At the back of a plunging hand tool, the ends of two guide rods and the rear of a sliding carriage lie open to fingers and dust. This part covers them and keeps the rods from creeping out. Measure x back from the tool's front, y from the centre, z up from the sole.

- Rods: 10 mm, ending at x 125, y ±37, z 31.
- Fixing threads: M4 in the base, facing back at x 123.1, y ±10, z 20.5.
- The carriage's rear lugs come back to x 117 and reach y ±45.4 and z 39.3. Their upper outer corners are cut off, from y ±45 at z 35.5 to y ±42.2 at z 39.3.
- Ribs on the base's sides slope from z 30 at x 110 to z 21 at x 124; the cap should follow them.
- The motor barrel, 60 mm wide with its underside at z 29, slides forward and back above the middle.
- Loads: knocks, and light end thrust from the rods.
- 40,000 a year.

A cover with knocks and little load suits injection-moulded PA6-GF30. It is open toward the front, so one core forms the inside, and the shell's walls are 2.2 mm throughout; the bosses' are 1.4 to 2 mm.

The inside is 92 mm wide and reaches up to z 44.6, which clears the carriage's lugs. The lower edges of the sides are cut on the slope of the base's ribs. The middle is cut open above about z 27, so the barrel slides through without touching.

Two hollow bosses reach forward to x 125.2, 0.2 mm behind the rods. They keep the rods in without pressing on them, so the cap is not strained when it is screwed down. Two more bosses, 8.6 mm across, bear on the base round the M4 threads and carry the screws' clamping straight through. All four are cored, to keep sink marks off the back.

The model, in FreeCAD:

```python
"""Rear cap."""

import math

import FreeCAD as App
import Part
from FreeCAD import Vector

ROD_Y = 37
ROD_Z = 31
ROD_X = 13
ROD_L = 112
CAP_X, CAP_END, CAP_Y, CAP_SCREW_Y, CAP_SCREW_Z, POST_END, RIB_X = 102.5, 133.5, 48, 10, 20.5, 123, 110
SIDES = (-1, 1)


def mirrored(half):
    """A closed outline from its half at positive u."""
    return [*half, *[(-u, v) for u, v in reversed(half)]]


def tapered(outline, radii, x, length, taper):
    """A solid that narrows along x from a convex outline with rounded corners."""
    along = Vector(length, 0, 0)
    inset = abs(length) * math.tan(math.radians(taper))
    points = [Vector(x, y, z) for y, z in outline]
    near, far, corners = [], [], []
    for i, (point, radius) in enumerate(zip(points, radii)):
        u = (points[i - 1] - point).normalize()
        v = (points[(i + 1) % len(points)] - point).normalize()
        half = u.getAngle(v) / 2
        inward = (u + v).normalize()
        if radius == 0:
            near.append(point)
            far.append(point + inward * (inset / math.sin(half)) + along)
            continue

        # the centre of the rounding stays put while its radius shrinks
        centre = point + inward * (radius / math.sin(half))
        start = u * (radius / math.tan(half)) + point - centre
        end = v * (radius / math.tan(half)) + point - centre
        scale = (radius - inset) / radius
        near += [centre + start, centre, centre + end]
        far += [centre + start * scale + along, centre + along, centre + end * scale + along]
        side = Part.Face(Part.makePolygon([near[-2], near[-3], far[-3], far[-2], near[-2]]))
        corners.append(side.revolve(centre, start.cross(end).normalize(), 180 - math.degrees(2 * half)))

    loops = [near + near[:1], far + far[:1]]
    for i in range(len(near)):
        loops.append([near[i - 1], near[i], far[i], far[i - 1], near[i - 1]])
    core = Part.Solid(Part.Shell([Part.Face(Part.makePolygon(loop)) for loop in loops]))
    if not corners:
        return core
    return core.multiFuse(corners).removeSplitter()


def pins(places, diameter, x, length, taper):
    """Round pins that narrow along x, one at each (y, z)."""
    radius = diameter / 2
    end_radius = radius - abs(length) * math.tan(math.radians(taper))
    direction = Vector(math.copysign(1, length), 0, 0)
    return [Part.makeCone(radius, end_radius, abs(length), Vector(x, y, z), direction) for y, z in places]


def cap_room():
    outline = mirrored([(CAP_Y - 2, 0), (CAP_Y - 2, 35.7), (39.9, 44.6)])
    return tapered(outline, [0] * 6, CAP_X - 1, CAP_END - CAP_X - 1.2, 0.6)


def cap_foot():
    """What is cut from the cap's sides to follow the base's ribs."""
    outline = [(100, 37), (RIB_X, 30.4), (127.5, 19.2), (128, 8), (100, 8), (100, 37)]
    wire = Part.makePolygon([Vector(x, -60, z) for x, z in outline])
    return Part.Face(wire).extrude(Vector(0, 120, 0))


shell_outline = mirrored([(CAP_Y + 0.2, 9), (CAP_Y + 0.2, 36.3), (41.1, 46.8)])
saddle_outline = mirrored([(31.5, 50), (30, 36), (21, 27)])

rods = [(s * ROD_Y, ROD_Z) for s in SIDES]
screws = [(s * CAP_SCREW_Y, CAP_SCREW_Z) for s in SIDES]
back = CAP_END - 2.2

body = tapered(shell_outline, [1.2] * 6, CAP_X, CAP_END - CAP_X, 0.6)
body = body.makeFillet(0.6, [e for e in body.Edges if e.BoundBox.XMin > CAP_END - 0.01])
body = body.cut(cap_room()).cut(cap_foot())

# saddle under the barrel
body = body.cut(tapered(saddle_outline, [0, 8, 8, 8, 8, 0], CAP_END + 1, -34, 0.6))

# keeps the rod in
body = body.multiFuse(pins(rods, 7.4, back, ROD_X + ROD_L + 0.2 - back, 1))
for hole in pins(rods, 4.4, ROD_X + ROD_L, back - ROD_X - ROD_L, 1):
    body = body.cut(hole)

# screw posts
body = body.multiFuse(pins(screws, 8.6, back, POST_END + 0.1 - back, 1))
for hole in pins(screws, 4.8, POST_END, 11, 0.6):
    body = body.cut(hole)

result = body.removeSplitter()
Part.show(result)
```
